A pump's carriage grips its lead screw with two opposed jaws, so that it can be released and slid by hand. This is the rear jaw. Datum: screw axis, middle of the jaws; y to the rear, z up.

- Screw: 5/16-24 UNF, stainless, greased. This jaw takes half of 236 N, and both jaws must share it.
- Carriage pocket: 18 mm along the screw, floor z -6, rear end y 37, corner radius 3.2. The jaw floats in it and, when open, stops against its rear end.
- The front jaw's arm passes over this one at z 6.1.
- A cam turns about a vertical axis at y 26. Its 4 mm pin reaches from z 6.1 down to 1.1, stands at y 24.5 when closed, moves the jaw 1.5 mm rearward and swings 1.5 mm sideways.
- Opened, the thread must clear the screw completely.
- Needed: 400 a year.

I make the jaw a plain brass bar that reaches from the screw back past the cam. C360 taps cleanly and runs well on stainless steel.

It's 17.9 mm long on the screw, 0.1 mm less than the pocket, which gives about 17 turns of thread. The jaw's face stops 1.5 mm behind the axis. The thread then wraps 131° of the screw, some 80 mm², and 118 N presses with 1.5 MPa. That face also lets it open: the edge of the thread's crest moves from a radius of 3.4 mm to 4.3 mm, outside the screw's 3.97 mm.

A 4 mm slot runs right across the top at y 24.5, so the pin pulls the jaw rearward but can swing sideways. It's 5.5 mm deep, clear of the pin's end. The rear end is at y 35.5 and meets the pocket after 1.5 mm.

It's tapped and milled with stock on its sides, then faced flush with its partner on a stub of screw, so both threads carry.

The part in OpenSCAD (millimetres):

```openscad
// Half nut. The rear half; the cam's pin runs in the slot across its top.

$fn = 96;

SCREW_D = 7.94;
NUT_W = 18;
NUT_LOW = -6;
NUT_DECK = 6;
NUT_FACE = 1.5;
NUT_PLAY = 0.1;
NUT_POCKET = [-12.5, 37];
POCKET_R = 3.2;
CAM_Y = 26;
CAM_THROW = 1.5;
CAM_OVER = 5;
CAM_PIN_D = 4;
CAM_PIN_L = 5;
NUT_LIFT = CAM_THROW * cos(CAM_OVER);
NUT_SIDE = (NUT_W - NUT_PLAY) / 2;
NUT_UNDER = NUT_LOW + NUT_PLAY;
PIN_SLOT_Y = CAM_Y - NUT_LIFT;
PIN_SLOT_DEPTH = CAM_PIN_L + 0.5;
EPS = 0.01;

// Seen along the screw.
module rear_nut_outline() {
    length = NUT_POCKET[1] - NUT_LIFT - NUT_FACE;
    height = NUT_DECK - NUT_UNDER;
    translate([NUT_FACE, NUT_UNDER])
        hull() {
            square([length - POCKET_R, height]);
            translate([0, POCKET_R])
                square([length, height - POCKET_R]);
            translate([length - POCKET_R, POCKET_R])
                circle(r = POCKET_R);
        }
}

difference() {
    rotate([90, 0, 90])
        linear_extrude(height = 2 * NUT_SIDE, center = true)
            difference() {
                rear_nut_outline();
                circle(d = SCREW_D);  // 5/16-24 UNF
            }
    translate([-NUT_W / 2, PIN_SLOT_Y - CAM_PIN_D / 2, NUT_DECK - PIN_SLOT_DEPTH])
        cube([NUT_W, CAM_PIN_D, PIN_SLOT_DEPTH + EPS]);
}
```
